Forty vehicles a year each need a removable part that keeps a 14 kg slide-in battery from coming out forward. The battery's front face is the datum: two M5 nuts lie in the floor 24 mm ahead of it, 35 mm to each side of the middle; the battery's underside is 4 mm above the floor, and the underside of its handle 55 mm. Foam behind the battery must end up squeezed by 3 mm, in a van the battery pushes with 275 N, and one person fits the part by hand.

The awkward moment is fitting: the foam pushes the battery out while the screws have to be started. So the foot has slots, 5.5 mm wide with 4 mm of travel. The stop can stand up to 4 mm too far out while both screws catch, and is then pushed home, which squeezes the foam by its 3 mm.

The part is an angle of 3 mm 304, laser-cut and folded once, 100 mm wide. Its upright is 40 mm high, which meets the battery well above its lower edge and passes 15 mm under the handle. The 38 mm foot points away from the battery, so the screws are in plain reach.

With all 275 N at the top edge, the foot bends by about 10.6 N m. Across the two slots 89 mm of width is left, and the stress there is about 80 MPa.

CAD program (build123d, mm):

```python
"""Battery stop. x = 0 is the middle and z = 0 the floor; the battery's front face is y = -240, and the foot points to -Y."""

from build123d import *

SHEET, SHEET_R = 2, 2  # defaults of bent(), not used here: the stop is 3 thick, with an inner bend radius of 3
CLEAR = {3: 3.4, 4: 4.5, 5: 5.5, 6: 6.6, 8: 9, 10: 11}
BATTERY, BATTERY_Y = (210, 460, 96), -10
BUTT_W, BUTT_H, BUTT_FOOT, BUTT_T, BUTT_SCREWS_AT, BUTT_SLOT = 100, 40, 38, 3, (70, 24), 4  # the stop in front of it; its screws start before the pad is squeezed
BATTERY_FRONT = BATTERY_Y - BATTERY[1] / 2
CUT = Mode.SUBTRACT
SIDES = (-1, 1)


def grid(pitch, middle=(0, 0)):
    """Two or four places about a middle."""
    return sorted({(middle[0] + i * pitch[0] / 2, middle[1] + j * pitch[1] / 2) for i in SIDES for j in SIDES})


def outline(corners):
    """A face through corners (x, y) or (x, y, radius)."""
    area = sum(a[0] * b[1] - b[0] * a[1] for a, b in zip(corners, [*corners[1:], corners[0]]))
    with BuildSketch() as face:
        Polygon(*[c[:2] for c in (corners if area > 0 else corners[::-1])], align=None)
        for x, y, *radius in corners:
            if radius:
                fillet(face.vertices().sort_by_distance((x, y, 0))[0], radius[0])
    return face.sketch


def bent(line, t=SHEET, r=SHEET_R):
    """The section of a sheet whose middle line turns square at these points."""
    ways = [(Vector(b) - Vector(a)).normalized() for a, b in zip(line, line[1:])]
    left, right = [], []
    for point, come, go in zip(line, [ways[0], *ways], [*ways, ways[-1]]):
        turn = round(come.cross(go).Z)
        along = (come + go) * (t / 2 if turn else t / 4)
        for edge, side in ((left, 1), (right, -1)):
            radius = [r if turn == side else r + t] if turn else []
            edge.append((point[0] - side * along.Y, point[1] + side * along.X, *radius))
    return outline(left + right[::-1])


BUTT_SCREWS = grid((BUTT_SCREWS_AT[0], 0), (0, BATTERY_FRONT - BUTT_SCREWS_AT[1]))
BUTT_LINE = [(BATTERY_FRONT - BUTT_FOOT, BUTT_T / 2), (BATTERY_FRONT - BUTT_T / 2, BUTT_T / 2), (BATTERY_FRONT - BUTT_T / 2, BUTT_H)]
BUTT_SLOTS = [(x, y + BUTT_SLOT / 2) for x, y in BUTT_SCREWS]

with BuildPart() as stop:
    with BuildSketch(Plane.YZ):
        add(bent(BUTT_LINE, BUTT_T, BUTT_T))
    extrude(amount=BUTT_W / 2, both=True)
    with BuildSketch():
        with Locations(*BUTT_SLOTS):
            SlotCenterToCenter(BUTT_SLOT, CLEAR[5], rotation=90)
    extrude(amount=BUTT_T, mode=CUT)

result = stop.part
```
